A drone's outrunner motor needs its shaft. Set z = 0 at the underside of the lower bearing, with up positive.

Two bearings of 10 mm bore lie at z = 0 to 6 and 15 to 21. Their inner rings must slide on the shaft, because a spring preloads them by pushing the bell up with 22 N. The rotor's bell has a 9.97 mm bore from z = 24.5 to 34, with a 0.5 mm chamfer at its top, and must be fixed to the shaft. On top of the bell lies a 4 mm propeller hub with a 13.1 mm central hole, which the shaft should centre.

The propeller pulls the bell upward with up to 117 N, and the shaft passes this into the lower bearing's inner ring from below. Motor torque goes straight from bell to hub. An electronics block begins at z = −8.5. Rain reaches the shaft, and bearings must be replaceable. Yearly need: 24,000.

The shaft is a tie: the bell pushes up at its top, and the bearing holds it at the bottom.

A head 13 mm across and 2 mm high sits on the bell, bears at about 4 MPa, and centres the hub's 13.1 mm hole. At the other end a 9.6 mm groove, 1.1 mm wide, takes a standard circlip under the lower bearing. Its wall has 5.9 mm2 of bearing area, so thrust and spring, 139 N together, make just under 24 MPa. The shaft runs on 2.5 mm below the groove to back that wall, and still ends 5 mm above the electronics.

The diameter is the same throughout: 9.982 to 9.990 mm, drawn at 9.986. The bell's smaller bore is to press on, while the bearings slide. A shaft of 10.00 mm misses this: bearing bores run from 9.992 to 10.000 mm, so the inner rings can be up to 0.008 mm tight. At the smaller size every bearing slides, the bell keeps 0.012 to 0.020 mm of interference, and the groove's wall stays under 24 MPa. Free-machining 303 stainless resists the rain. Head, groove and diameter are turned from bar in one chucking, so they run true to each other, and the diameter is then ground to size over its whole length, under the bell as well as the bearings.

The model, in CadQuery:

```python
"""Rotor shaft. Here the underside of the lower bearing is at z = 9, not 0."""

import cadquery as cq

SHAFT_D = 9.986  # ground to 9.982 to 9.990: the bearings slide on it, and the bell is pressed on
LOWER_BEARING_Z = 9
BOSS_TOP = 43
SHAFT_END, SHAFT_HEAD_D, SHAFT_HEAD_H, CIRCLIP_GROOVE, CIRCLIP_T = 5.5, 13, 2, 9.6, 1  # DIN 471
CIRCLIP_Z, CIRCLIP_GROOVE_W = LOWER_BEARING_Z - CIRCLIP_T, CIRCLIP_T + 0.1

r, head, top = SHAFT_D / 2, SHAFT_HEAD_D / 2, BOSS_TOP + SHAFT_HEAD_H

result = (
    cq.Workplane("XZ")
    .polyline([
        (0, SHAFT_END),
        (r - 0.5, SHAFT_END),
        (r, SHAFT_END + 0.5),
        (r, CIRCLIP_Z),
        (CIRCLIP_GROOVE / 2, CIRCLIP_Z),
        (CIRCLIP_GROOVE / 2, CIRCLIP_Z + CIRCLIP_GROOVE_W),
        (r, CIRCLIP_Z + CIRCLIP_GROOVE_W),
        (r, BOSS_TOP),
        (head, BOSS_TOP),
        (head, top),
        (0, top),
    ])
    .close()
    .revolve(360, (0, 0, 0), (0, 1, 0))
)
```
